- Joins two frame beams of a spraying drone and carries an arm hinge and a landing leg. 20,000 a year.
- Datum: middle of the rear crossbeam; x right, y forward along the frame, z square to it.
- Crossbeam: 40 (y) x 60 mm, ends at x = -176. Side beam: 30 (x) x 60 mm, centred on x = -217, starts at y = 42.
- Hinge foot: seat centre (-234.1, 4.6, -17.7), facing (-0.702, -0.630, 0.333). Seat axes u (-0.690, 0.717, -0.099) and v (0.177, 0.299, 0.938). M6 bolts at u = 3 and -28, v = ±14; 25 mm way for hose and leads at u = -12.5, open to the side beam.
- Leg: 28 mm tube, top centre (-215.8, -7.8, -71.2), running along (-0.109, -0.735, -0.670); M5 cross bolts 16 and 48 mm down it. It is laid in from the inboard side.
- Loads: 400 N of thrust, 846 mm out from the seat; 466 N on the leg.
- Outdoors, wet with chemicals.

Two beam sockets, a slanted seat and a leg cradle meet here at odd angles, with 338 N m on the seat. A die casting in A380 makes them in one piece, and 20,000 a year pays for the die.

The main draw runs along the crossbeam; a slide forms the side beam's socket and the way behind it. The beams enter by 39 and 50 mm. Draft would leave them loose, so I use it as the bond line: 1 mm or a little more at the mouths, 0.3 mm at the bottoms. Twelve M5 screws hold the beams while the adhesive sets and back it up later.

Pockets lighten the block but stop 7.2 mm behind the hinge seat. The M6 holes are tapped 11.6 to 16 mm deep, but they break into the pockets, or into the slide's way, which stops 6.5 mm behind the seat. The two at v = 14 hold over 6.5 to 7.2 mm only; the two at v = -14 run on beyond that with part of their thread. In A380, at 190 MPa in shear, 6.5 mm strips at about 0.5 x 3.14 x 5.35 x 6.5 x 190 = 10.4 kN. If the bolts alone took the 338 N m over their 28 mm, each would pull 6.0 kN, so the short threads hold. The leg lies in a trough, open inboard, with 0.3 mm of play each side. The aft face also has a sunk oval panel, which needs a slide of its own.

The part in CadQuery (millimetres):

```python
"""Left rear corner."""

import math
import cadquery as cq

DRAFT = 1
TAP_DRILL, PITCH = 5, 1  # M6
CLEARANCE = 5.5  # M5
FRAME_SLOPE, FRAME_ORIGIN = 18, (0, -212, 365)
BEAM_H = 60
CROSSBEAM_W, CROSSBEAM_L = 40, 352
SIDE_BEAM_W, SIDE_BEAM_X, SIDE_BEAM_GAP = 30, 217, 42
SLEEVE_WALL, SLEEVE_X, SLEEVE_REACH, CORNER_X = 5, 137, 92, 198
CORNER_OUTLINE = [(-25, 35), (-39, -52), (-24, -68, 1), (-13, -58, 1), (40, -58), (40, 35)]
CORNER_POCKET = [(-25, -35, 6), (-25, -18), (-30, -18), (-34.5, -50), (-24.5, -62), (-16.5, -54.5), (36, -54.5), (36, -35), (-5, -35), (-8, -35.8), (-14, -35.8), (-17, -35)]
CORNER_FLOOR, SEAT_WALL, SEAT_THREADS = -58, 7.2, (11.6, 16, 11.6, 11.6)
CORNER_RELIEF = [(37, 20), (33, 20), (24, -4), (11, -34), (37, -34)]
LEG_D = 28
LEG_BEND_R = 56
SHOE_T = 2
HOOP_ORIGIN, HOOP_SPLAY, HOOP_TOE = (274, 0, 0), 9, 3.3
LEG_RAKE, LEG_LENGTH, FOOT_Y = 29, 228, -262
CRADLE_L, CRADLE_BOLTS = 66, (16, 48)
ARM = dict(pin=(265, -233, 355), heading=-45, rise=7, roll=7.4)
SEAT_X = -44
CABLE_WAY = 25
CABLE_WAY_Y = -12.5
KNUCKLE_BOLTS = [(y, z) for y in (3, -28) for z in (14, -14)]
SIDES = (1, -1)
X, Y, Z = (1, 0, 0), (0, 1, 0), (0, 0, 1)


def sin(a):
    return math.sin(math.radians(a))


def cos(a):
    return math.cos(math.radians(a))


def tan(a):
    return math.tan(math.radians(a))


def turn(axis, angle):
    return cq.Location((0, 0, 0), axis, angle)


def plate(length, width, at=(0, 0)):
    x, y = length / 2, width / 2
    return [(at[0] + i * x, at[1] + j * y) for i, j in ((-1, -1), (1, -1), (1, 1), (-1, 1))]


def pad(points, r, z0, z1, draft=DRAFT, on="YZ"):
    """Extrudes a profile through points (x, y) or (x, y, corner radius) from z0, where it has its true size, to z1; it narrows by the draft."""
    base, up = cq.Plane.named(on), 1 if z1 > z0 else -1
    plane = cq.Plane(base.zDir * z0, base.xDir, base.zDir * up)
    points = [(p[0], up * p[1], p[2] if len(p) > 2 else r) for p in points]
    if sum(a[0] * b[1] - a[1] * b[0] for a, b in zip(points, points[1:] + points[:1])) < 0:
        points = points[::-1]
    spots, corners = [cq.Vector(p[0], p[1], 0) for p in points], []
    for k, p in enumerate(spots):
        radius = points[k][2]
        a, b = (spots[k - 1] - p).normalized(), (spots[(k + 1) % len(spots)] - p).normalized()
        half = math.degrees(a.getAngle(b)) / 2
        arc = [p + a * (radius / tan(half)), p + (a + b).normalized() * (radius / sin(half) - radius), p + b * (radius / tan(half))]
        corners.append([(v.x, v.y) for v in arc])
    profile = cq.Workplane(plane).moveTo(*corners[-1][2])
    for start, middle, end in corners:
        profile = profile.lineTo(*start).threePointArc(middle, end)
    return profile.close().extrude(abs(z1 - z0), taper=draft)


def facing(point, normal):
    """A place at the point, with z along the normal."""
    normal = cq.Vector(normal)
    aside = cq.Vector(0, 0, 1) if abs(normal.y) > abs(normal.z) else cq.Vector(0, 1, 0)
    return cq.Location(cq.Plane(cq.Vector(point), aside.cross(normal), normal))


def trimmed(solid, places, inset=0):
    """What lies behind the xy planes of all the places, each moved in by inset."""
    beyond = cq.Workplane("XY").box(2000, 2000, 1000, centered=(True, True, False)).val()
    for place in places:
        solid = solid.cut(beyond.moved(place * cq.Location((0, 0, -inset))))
    return solid


def drill(part, places, d, depth, tap=0, tap_depth=0):
    """Drills holes down from the places, with a wider thread if tap is given."""
    r = d / 2
    mouth = [(r, -tap_depth), (tap / 2, -tap_depth), (tap / 2, 1)] if tap else [(r, 1)]
    profile = [(0, -depth - r * tan(31)), (r, -depth), *mouth, (0, 1)]
    tool = cq.Workplane("XZ").polyline(profile).close().revolve(360, (0, 0, 0), (0, 1, 0)).val()
    for place in places:
        part = part.cut(tool.moved(place))
    return part


# Places of the neighbours, seen from the corner
FRAME = cq.Location(FRAME_ORIGIN) * turn(X, FRAME_SLOPE)

# Origin on the fold pin, x along the open arm, z up the pin
HINGE = FRAME.inverse * cq.Location(ARM["pin"]) * turn(Z, ARM["heading"]) * turn(Y, -ARM["rise"]) * turn(X, ARM["roll"])

# x forward, z up the hoop, y inward
HOOP = cq.Location(HOOP_ORIGIN) * turn(Z, 90 - HOOP_TOE) * turn(X, -HOOP_SPLAY)
FOOT_Z = SHOE_T + LEG_D / 2 + LEG_BEND_R

# Origin at the leg's upper end, z down the leg, x outward
leg_up = cq.Vector(sin(LEG_RAKE), 0, cos(LEG_RAKE))
leg_top = cq.Vector(FOOT_Y - LEG_BEND_R * cos(LEG_RAKE), 0, FOOT_Z + LEG_BEND_R * sin(LEG_RAKE)) + leg_up * LEG_LENGTH
LEG = FRAME.inverse * HOOP * cq.Location(cq.Plane(leg_top, cq.Vector(0, -1, 0), leg_up * -1))

# The face that carries the knuckle
face = HINGE * cq.Location((SEAT_X, 0, 0)) * turn(Y, 90)
cheek = facing((240, 40, 0), (1, 0.4, 0))


def sleeve_screw(x, v, up):
    """A screw in the top or bottom of a corner's sleeve."""
    return facing((x, v, up * (BEAM_H / 2 + SLEEVE_WALL - (abs(x - CORNER_X) - 5) * tan(DRAFT))), (0, 0, up))


def cross_screws():
    upright = [sleeve_screw(x, v, up) for x, v, up in ((147, 9, 1), (147, -9, 1), (166, 0, 1), (147, 0, -1), (166, 0, -1))]
    facing_aft = [facing((x, -CROSSBEAM_W / 2 - SLEEVE_WALL + (CORNER_X - x - 5) * tan(DRAFT), w), (0, -1, 0)) for x, w in ((168, 17), (147, -19))]
    return upright + facing_aft


def side_screws():
    return [sleeve_screw(SIDE_BEAM_X + x, v, up) for x, v, up in ((6, 80, 1), (-6, 80, 1), (0, 55, 1), (0, 55, -1), (0, 80, -1))]


def corner_side_core():
    """The side beam's socket and the cable way behind it."""
    socket = pad(plate(SIDE_BEAM_W + 2.4, BEAM_H + 2.4, (SIDE_BEAM_X, 0)), 3.4, -SLEEVE_REACH, -SIDE_BEAM_GAP, on="XZ")
    way = pad(plate(SIDE_BEAM_W - 2, BEAM_H - 2, (SIDE_BEAM_X, 0)), 3, -SIDE_BEAM_GAP, -14, on="XZ")
    return socket.union(trimmed(way, [face], 6.5))


def cradle(half, depth, drop, past):
    """A trough round the leg's top that opens inward: its outside, or the room in it."""
    leg, outward = cq.Plane(LEG), cq.Vector(1, 0, 0)
    across, top = leg.zDir.cross(outward).normalized(), CORNER_FLOOR - drop
    sides = [facing(leg.origin + across * (s * half), across * s + outward * tan(1.5)) for s in SIDES]
    bevels = [facing(leg.origin + (leg.xDir + across * s).normalized() * (depth * 1.2 - 2.7), leg.xDir + across * s) for s in SIDES]
    ends = [
        facing(leg.origin + leg.xDir * depth, leg.xDir),
        LEG * cq.Location((0, 0, CRADLE_L + past)),
        facing((CORNER_X - past, 0, 0), (-1, 0, 0)),
        facing((CORNER_X, 0, top), (tan(1.5), 0, 1)),
    ]
    return trimmed(cq.Workplane("XY").box(600, 600, 600), sides + bevels + ends)


def cradle_room():
    return trimmed(cradle(LEG_D / 2 + 0.3, LEG_D / 2, 1, 5), [facing((CORNER_X, 21, 0), (tan(1.5), 1, 0))])


def corner_panel():
    """A sunk oval with a slit, in the aft face of a rear corner."""
    aft, at = CROSSBEAM_W / 2 + SLEEVE_WALL, (179, -6)
    oval = pad(plate(14, 32, at), 6.9, aft + 2, aft - 1, 5, "XZ")
    return oval.union(pad(plate(2.4, 20, at), 1, aft - 1, aft - 2, 5, "XZ"))


def corner_casting():
    """Right-hand corner: two beam sockets, which leave a bond line of 0.3 or more, the knuckle's seat and the leg's cradle."""
    high = BEAM_H + 2 * SLEEVE_WALL
    corner = trimmed(pad(CORNER_OUTLINE, 6, CORNER_X, CORNER_X + 54), [face, cheek])
    sleeve = pad(plate(SLEEVE_REACH - 30, high, ((SLEEVE_REACH + 30) / 2, 0)), 3, CORNER_X, SIDE_BEAM_X + SIDE_BEAM_W / 2 + 4.5)
    cross_sleeve = pad(plate(CROSSBEAM_W + 2 * SLEEVE_WALL, high), 6, CORNER_X, SLEEVE_X)
    cable_room = pad(plate(CROSSBEAM_W - 1.6, BEAM_H - 0.6), 2.6, CROSSBEAM_L / 2, 232.5, 0.6)
    pocket = pad(CORNER_POCKET, 1.6, CORNER_X, 247, 0.6)
    return (
        corner
        .union(trimmed(sleeve, [face, *[facing((236.5, 0, s * (high / 2 - 3)), (1, 0, s)) for s in SIDES]]))
        .union(trimmed(cross_sleeve, [face]))
        .union(cradle(LEG_D / 2 + 4, LEG_D / 2 + 4, -3, 0))
        .cut(cradle_room())
        .cut(pad(plate(CROSSBEAM_W + 2, BEAM_H + 2), 3.2, SLEEVE_X, CROSSBEAM_L / 2))
        .cut(trimmed(cable_room, [face], SEAT_WALL))
        .cut(trimmed(pocket, [face, cheek * cq.Location((0, 0, 3.5))], SEAT_WALL))
        .cut(pad(CORNER_RELIEF, 1.5, 252, 235.5, 2))
        .cut(corner_side_core())
        .cut(corner_panel())
    )


def make_right_rear_corner():
    corner = drill(corner_casting(), cross_screws() + side_screws(), CLEARANCE, 7)
    corner = drill(corner, [HINGE * facing((SEAT_X, CABLE_WAY_Y, 0), X)], CABLE_WAY, 17)
    for (y, z), depth in zip(KNUCKLE_BOLTS, SEAT_THREADS):
        corner = drill(corner, [HINGE * facing((SEAT_X, y, z), X)], TAP_DRILL, depth + 3 * PITCH, tap=6, tap_depth=depth)
    return drill(corner, [LEG * facing((LEG_D / 2 + 4, 0, z), X) for z in CRADLE_BOLTS], CLEARANCE, 8)


right = make_right_rear_corner()

result = right.mirror("YZ")
```
